In a screw-operated beam clamp, this piece turns the screw's thrust into the swing of one jaw.

1. The jaw's two cheeks are 8 mm thick, with inner faces 76 mm apart and 26 mm holes in line. The piece swivels in them through 40 degrees and must stay captive between them.
2. The screw is M16 × 2, left hand. It crosses the swivel axis at a right angle, midway between the cheeks.
3. Thrust along the screw: about 7 kN when tightened with a hand's full force, 24 kN if the clamp is loaded while loose.
4. At full opening the swivel axis must come within 17 mm of the flat end of the handle's sleeve, which surrounds the screw.
5. Wet sites; the thread is greased.
6. Yearly need: 3,000.

A round cross-bar with a threaded hole and a journal at each end does both jobs in one piece. Its shoulders trap it between the cheeks, so no retainer is needed.

The body is 32 mm in diameter, which keeps within the 17 mm limit at the sleeve and leaves 8 mm of wall beside the thread. The loose clamp decides the material: 12 kN at each journal, 42 mm from the middle, bends the section beside the hole (about 940 mm³) to some 540 MPa. I use 42CrMo4, turned, cross drilled, tapped and hardened to 34 HRC. Plain carbon steel would yield.

The body is 75 mm long in the 76 mm gap. The 25.6 mm journals have 0.4 mm of play and end flush with the cheeks' outer faces; each bears at about 63 MPa over the 7.5 mm inside its end chamfer. Both mouths of the thread are countersunk to 18 mm, so the screw starts easily. The thread is masked when the piece is powder coated.

The model, in CadQuery:

```python
"""Left-hand nut."""

import cadquery as cq

PLATE_T = 8  # levelled coil plate, EN 10051: within 0.3
NUT_HOLE = 26
OUTER_SPAN = 76  # between the plates of the outer jaw
SIDE_PLAY = 1  # outlasts the scatter of the plates' thickness, and the coat
JOURNAL_PLAY = 0.4
EDGE = 0.5
THREAD_D = 16
NUT_D = 32
NUT_MOUTH_D = 18
span = OUTER_SPAN

journals = (
    cq.Workplane("XY")
    .circle((NUT_HOLE - JOURNAL_PLAY) / 2)
    .extrude(span / 2 + PLATE_T, both=True)
    .edges("%CIRCLE")
    .chamfer(EDGE)
)
barrel = cq.Workplane("XY").circle(NUT_D / 2).extrude((span - SIDE_PLAY) / 2, both=True)

nut = (
    journals.union(barrel)
    .copyWorkplane(cq.Workplane("YZ", origin=(NUT_D / 2, 0, 0)))
    .cskHole(THREAD_D, NUT_MOUTH_D, 90)
    .copyWorkplane(cq.Workplane("ZY", origin=(-NUT_D / 2, 0, 0)))
    .cskHole(THREAD_D, NUT_MOUTH_D, 90)
)

result = nut
```
